We need one pin for eight joints in a truck's pallet-lifting gear, 96 a year. Every joint is 52.4 mm wide overall.

In seven of them two 12.7 mm plates stand 27 mm apart, with 19.97 mm holes, and an eye or roller with a 20.04 mm bore swings between them on a bearing length of 25 mm or more. In the eighth a single 19 mm plate with a 19.97 mm hole stands in the middle, and a clevis with 20.04 mm bores swings outside it. Movement is slow and through small angles, on dry composite bushes or plain eyes. The rods pull 28 kN; the lifting cylinder gives 30 kN and can peak at 37. The pin goes in from one side and must not be able to wander out either way, even if its fit loosens.

The hole sizes settle the diameter: a ground 20 mm pin presses into 19.97 mm and leaves 0.04 mm for whatever swings on it. So the pin stays still and only the intended surface wears.

At 37 kN, double shear is 37,000/(2 x 314) = 59 MPa. Bending matters more. Taken as a beam between the plates' middles, the pin sees about 310 MPa, so I choose 42CrMo4, hardened and ground. Hardness also suits the dry bushes.

It is sawn from bar and grooved on the lathe. Two circlip grooves, 19 mm in diameter and 1.3 mm wide, have their inner flanks 52.8 mm apart, which gives the 52.4 mm joint 0.4 mm of room. They lie outside the plates, away from the bending. The pin runs 3 mm past each inner flank, 58.8 mm in all, and 0.5 mm chamfers start it into the press fit.

The model, in FreeCAD:

```python
"""Link pin."""

import FreeCAD as App
import Part
from FreeCAD import Vector

T13 = 12.7
LEAD_IN = 0.5
CLIPS = {20: {"groove": 19, "slot": 1.3}}  # DIN 471
PIN_END = 3  # shaft beyond the inner flank of a circlip groove
LINK_PIN_D = 20
JAW = 27
JAW_HALF = JAW / 2 + T13


def turned(*profile):
    """The half section (radius, z) of a round piece, ready to revolve."""
    points = [Vector(r, 0, z) for r, z in profile]
    return Part.Face(Part.makePolygon(points + points[:1]))


def pin_profile(diameter, grip):
    """Half of a ground pin's outline (radius, z); grip is the room between its two circlips."""
    r, clip, z = diameter / 2, CLIPS[diameter], grip / 2
    return [
        (r, z),
        (clip["groove"] / 2, z),
        (clip["groove"] / 2, z + clip["slot"]),
        (r, z + clip["slot"]),
        (r, z + PIN_END - LEAD_IN),
        (r - LEAD_IN, z + PIN_END),
        (0, z + PIN_END),
    ]


LINK_GRIP = 2 * JAW_HALF + 0.4
diameter = LINK_PIN_D
grip = LINK_GRIP

half = pin_profile(diameter, grip)
shaft = turned(*half, *((r, -z) for r, z in half[::-1])).revolve(Vector(0, 0, 0), Vector(0, 0, 1), 360)

result = shaft
Part.show(result)
```
